Please design the bracket that holds a 14 g camera on an upright rod antenna. Someone must be able to aim it left and right, slide it, then fix it, all with a screwdriver.

The datum is the middle of the camera board's rear face, y to the rear. The board is 38 x 29 mm and 1.6 mm thick, with four 2.2 mm holes at ±12.5 mm across and ±11.5 mm up and down. A cable socket, 18 mm wide, stands 2.4 mm out from the rear face near the lower edge, and the flat cable comes up to it from below. The rod's axis is upright at y = 9. It is 7.6 mm thick, and its rounded tip ends 7 mm above the datum. The rod is a bought plastic part, so don't crush it at one spot. Splashes, no real load beyond the camera's weight and handling. Ten a year.

To aim and slide, the bracket needs a round grip on the rod. I use a slit collar, 14 mm high and 11.6 mm across, with a 7.7 mm bore. One M2 screw through two ears behind the rod draws the 1.2 mm slit shut. About 10 mm of that height grips the straight part of the rod, which spreads the pressure.

The board stands on four 6 mm bosses, 5 mm long, each with a brass M2 insert for a screw from the front. Two crossed arms, 4 mm wide and 2 mm thick, join the bosses to the collar. They begin 3 mm behind the board and so pass 0.6 mm clear of the cable socket.

It is printed in PA12 powder with the collar upright, so that the collar bends along its layers as it closes. The clamp's insert takes the thread, since a thread in the print wouldn't outlast many adjustments.

The model, in CadQuery:

```python
"""Camera clip."""

import math
import cadquery as cq

FIT = 0.2  # half of this is added to the rod's diameter for the collar's bore
LEAD_IN = 0.4  # chamfer on seats
M2_CLEAR = 2.4
M2_INSERT, M2_INSERT_LONG = 3, 3  # heat-set insert M2 x 3
ANTENNA_D = 7.6
CAMERA_HOLES = [(x, z) for x in (-12.5, 12.5) for z in (-11.5, 11.5)]
CLIP_OFF, CLIP_D, CLIP_H, CLIP_SLIT, CLIP_BOSS, CLIP_ARM = 9, 11.6, 14, 1.2, 5, (4, 2)
CLIP_BOSS_D, CLAMP_Y, CLAMP_W, CLAMP_H = 6, 7.6, 10.4, 7


def seat(body, plane, places, d, depth):
    """Flat-bottomed holes with a lead-in, on a plane whose normal points out of the piece."""
    return (
        body.copyWorkplane(cq.Workplane(plane))
        .pushPoints(places)
        .cskHole(d, d + 2 * LEAD_IN, 90, depth)
    )


x, z = CAMERA_HOLES[-1]
below = cq.Plane(origin=(0, CLIP_OFF, -CLIP_H / 2), xDir=(1, 0, 0), normal=(0, 0, -1))
clamp = cq.Plane(origin=(-CLAMP_W / 2, CLIP_OFF + CLAMP_Y, 0), xDir=(0, 0, 1), normal=(-1, 0, 0))

clip = cq.Workplane("XZ").pushPoints(CAMERA_HOLES).circle(CLIP_BOSS_D / 2).extrude(-CLIP_BOSS)
for way in (1, -1):
    arm = (
        cq.Workplane("XZ", origin=(0, CLIP_BOSS, 0))
        .slot2D(2 * math.hypot(x, z) + CLIP_ARM[0], CLIP_ARM[0], way * math.degrees(math.atan2(z, x)))
        .extrude(CLIP_ARM[1])
    )
    clip = clip.union(arm)

# slit collar on the antenna, drawn shut by one screw
collar = cq.Workplane("XY", origin=(0, CLIP_OFF, -CLIP_H / 2)).circle(CLIP_D / 2).extrude(CLIP_H)
lugs = cq.Workplane("XY", origin=(0, CLIP_OFF, 0)).box(
    CLAMP_W, CLAMP_Y + CLAMP_H / 2, CLAMP_H, centered=(True, False, True)
)
slit = cq.Workplane("XY", origin=(0, CLIP_OFF, 0)).box(
    CLIP_SLIT, 2 * CLAMP_Y, 2 * CLIP_H, centered=(True, False, True)
)
clip = clip.union(collar).union(lugs)
clip = seat(clip, below, [(0, 0)], ANTENNA_D + FIT / 2, CLIP_H)
clip = clip.cut(slit)
clip = seat(clip, clamp, [(0, 0)], M2_INSERT, M2_INSERT_LONG)
clip = clip.pushPoints([(0, 0)]).hole(M2_CLEAR, CLAMP_W)
clip = seat(clip, "XZ", CAMERA_HOLES, M2_INSERT, M2_INSERT_LONG)
clip = clip.pushPoints(CAMERA_HOLES).hole(M2_CLEAR, CLIP_BOSS)

result = clip
```
